Please design the moving half of a grill's lid hinge. It carries the lid on its pin and also stops it when fully open. Three per grill, 90,000 a year.

The datum is the pin's axis, with the lid open at 90°.

- Pin: 6 in diameter.
- Lid: its outer face lies level, 12 above the axis, and runs backward from directly above it. The skin is 0.8 mm, with a 2 mm stiffener 36 wide behind it.
- Fixed hinge half: cheeks 26 apart inside. Its flat back is 10 in front of the axis, from 7 to 58 below it. Two M6 button-head screws hold it to the wall, centred 25 and 50 below the axis; their heads are 10.5 across and stand 3.3 proud of this back, towards the axis.
- Firebox wall: 12 in front of the axis, up to axis height.

The lid turns 90° forward to shut, and nothing may touch on the way. Open, it puts 3.4 N·m on each hinge; thrown back, 2.2 J on the three together. Outdoors, hot.

One folded channel does both jobs. It is 2 mm DC01, 24 wide, which leaves 1 on each side between the fixed cheeks. Two cheeks share the pin, in 6.4 holes with room for paint.

The cheeks' top edges lie on the lid for about 44 and are welded there. At 24 apart they land over the 36 wide stiffener, so the weld fuses into thick metal.

Their front edges are upright and meet the fixed half's flat back, down to 15 below the pin. The stop force there is 3,440 / 15 = 230 N a hinge. The channel's back slopes at 25° from this stop up towards the lid and ties the cheeks together as a strut.

The upper front corner has a 14 radius. Left square, it would swing down into the fixed half as the lid shuts.

A progressive die pierces, trims and folds the part. It is painted with the lid after welding.

CAD program (CadQuery, mm):

```python
"""Lid leaf."""

from math import cos, radians, sin, tan
import cadquery as cq

THICK = 2.0
BEND_R = 1
CHEEK = THICK + BEND_R + 1                              # where the flat of a 2 mm channel's side begins
PIN_HOLE = 6.4
HINGE_OUT = 12
TONGUE_W = 24
LEAF_L = 62
STOP_DROP = 15
STRUT_ANGLE = 25


def channel(t, width, height, length):
    """A U that stands on its back, run along x to both sides of the origin."""
    outside = (
        cq.Workplane("XY")
        .box(length, width, height, centered=(True, True, False))
        .edges("|X and <Z")
        .fillet(BEND_R + t)
    )
    inside = (
        cq.Workplane("XY")
        .box(length, width - 2 * t, height, centered=(True, True, False))
        .edges("|X and <Z")
        .fillet(BEND_R)
        .translate((0, 0, t))
    )
    return outside.cut(inside)


# Drawn open about its pin, the wall toward +x. Its cheeks carry the lid; its back is the strut that stops it
stop = cq.Vector(HINGE_OUT - THICK, -STOP_DROP)
heel = cq.Vector(stop.x - (HINGE_OUT + STOP_DROP) / tan(radians(STRUT_ANGLE)), HINGE_OUT)
back = cq.Vector(-sin(radians(STRUT_ANGLE)), -cos(radians(STRUT_ANGLE))) * CHEEK
foot = stop + back

side = (
    cq.Workplane("XZ")
    .polyline([
        (stop + back * 2).toTuple()[:2],
        (stop.x, stop.y),
        (stop.x, HINGE_OUT),
        (heel.x, heel.y),
        (heel + back * 2).toTuple()[:2],
    ])
    .close()
    .extrude(TONGUE_W, both=True)
    .edges("|Y and >X and >Z")
    .fillet(14)
)
pin_hole = cq.Workplane("XZ").circle(PIN_HOLE / 2).extrude(TONGUE_W, both=True)

leaf = (
    channel(THICK, TONGUE_W, LEAF_L, 3 * LEAF_L)
    .rotate((0, 0, 0), (0, 1, 0), STRUT_ANGLE)
    .translate((foot.x, 0, foot.y))
    .intersect(side)
    .cut(pin_hole)
)

result = leaf
```
